- Visible round foot of a desk globe, brass-coloured, for dry rooms. 20,000 a year.
- Datum: the plane of its lower rim, and its upright axis.
- On top, 53 mm above the datum, stands a collar 13 mm across. An M5 screw on the axis clamps it with 3 kN, through a loose washer 30 mm across and 3 mm thick inside the foot.
- From below it takes a steel ballast dish, 106.8 mm across, glued in by its wall. The dish's upper rim lies 8.7 mm above the datum and must carry the foot's load.
- The dish reaches 0.5 mm below the datum, so the foot's own edge stays off the felt under it.
- Worst load: 60 N down, 43.5 mm off the axis, arriving through the collar as 60 N and 2.6 N m.
- The whole globe may weigh 0.7 kg; keep the foot under 150 g.

The mass limit rules out a solid foot, and 20,000 a year pays for press tools, so this is a shell drawn from 0.91 mm DC01 steel, then polished, brass plated and lacquered. It weighs about 122 g.

No wall narrows toward the rim, so the shell comes off the punch. The skirt is 109 mm across outside and 107.2 mm inside, which leaves 0.2 mm a side for glue round the dish. Above the skirt a ledge turns inward, and its underside lands on the dish's rim at 8.7 mm. The load therefore goes into the dish by contact and the glue only holds it in place.

A convex shoulder, two small steps and a concave flare lead up to the top. The flat there is about 31 mm across, just enough for the 30 mm washer to lie fully on it. The washer spreads the collar's moment toward the flare. The sheet beside the collar remains the most stressed place and needs a load test.

The part in FreeCAD (millimetres):

```python
"""Base."""

import math

import FreeCAD as App
import Part
from FreeCAD import Vector

SCREW_HOLE_D = 5.3  # ISO 273 fine, for the M5 screw
BASE_R, BASE_H, TOP_R = 54.5, 53, 16.5
SKIRT_H = 9.5
SHOULDER_FOOT, SHOULDER_TOP, SHOULDER_R = (52, 10), (42, 23.5), 18
RING_EDGE, RING_ROOT = (41.5, 27), (38, 28)
FLARE_FOOT, FLARE_R = (37.5, 31), 45
BASE_BEND_R = 1.5  # outside, on the crisp top edge too
SHEET_T = 0.91


def line(start, end):
    """A straight edge between two (radius, height) points."""
    return Part.makeLine(Vector(start[0], 0, start[1]), Vector(end[0], 0, end[1]))


def arc(start, end, radius):
    """The short arc between two (radius, height) points, bulging left of travel if radius > 0."""
    dx, dz = end[0] - start[0], end[1] - start[1]
    chord = math.hypot(dx, dz)
    sag = math.copysign(abs(radius) - math.sqrt(radius**2 - (chord / 2) ** 2), radius)
    middle = Vector(
        (start[0] + end[0]) / 2 - dz / chord * sag,
        0,
        (start[1] + end[1]) / 2 + dx / chord * sag,
    )
    return Part.Arc(
        Vector(start[0], 0, start[1]), middle, Vector(end[0], 0, end[1])
    ).toShape()


def base_form():
    """The base's outside as a solid: skirt, ledge, shoulder, two ring steps, flare and flat top."""
    outline = Part.Wire(
        [
            line((0, 0), (BASE_R, 0)),
            line((BASE_R, 0), (BASE_R, SKIRT_H)),
            line((BASE_R, SKIRT_H), SHOULDER_FOOT),
            arc(SHOULDER_FOOT, SHOULDER_TOP, -SHOULDER_R),
            line(SHOULDER_TOP, RING_EDGE),
            line(RING_EDGE, RING_ROOT),
            line(RING_ROOT, FLARE_FOOT),
            arc(FLARE_FOOT, (TOP_R, BASE_H), FLARE_R),
            line((TOP_R, BASE_H), (0, BASE_H)),
            line((0, BASE_H), (0, 0)),
        ]
    )
    # round the profile's corners on a slab, then take the slab's face at y = 0
    slab = Part.Face(outline).extrude(Vector(0, 10, 0))
    corners = [
        e
        for e in slab.Edges
        if e.BoundBox.YLength > 5 and e.BoundBox.XMin > 1 and e.BoundBox.ZMin > 1
    ]
    slab = slab.makeFillet(BASE_BEND_R, corners)
    side = min(slab.Faces, key=lambda f: f.CenterOfMass.y)
    profile = Part.Face(side.OuterWire)
    return profile.revolve(Vector(0, 0, 0), Vector(0, 0, 1), 360)


pierced = True

form = base_form()
bottom = min(form.Faces, key=lambda f: f.CenterOfMass.z)
base = form.makeThickness([bottom], -SHEET_T, 1e-4, True)
if pierced:
    base = base.cut(Part.makeCylinder(SCREW_HOLE_D / 2, BASE_H))

result = base
Part.show(result)
```
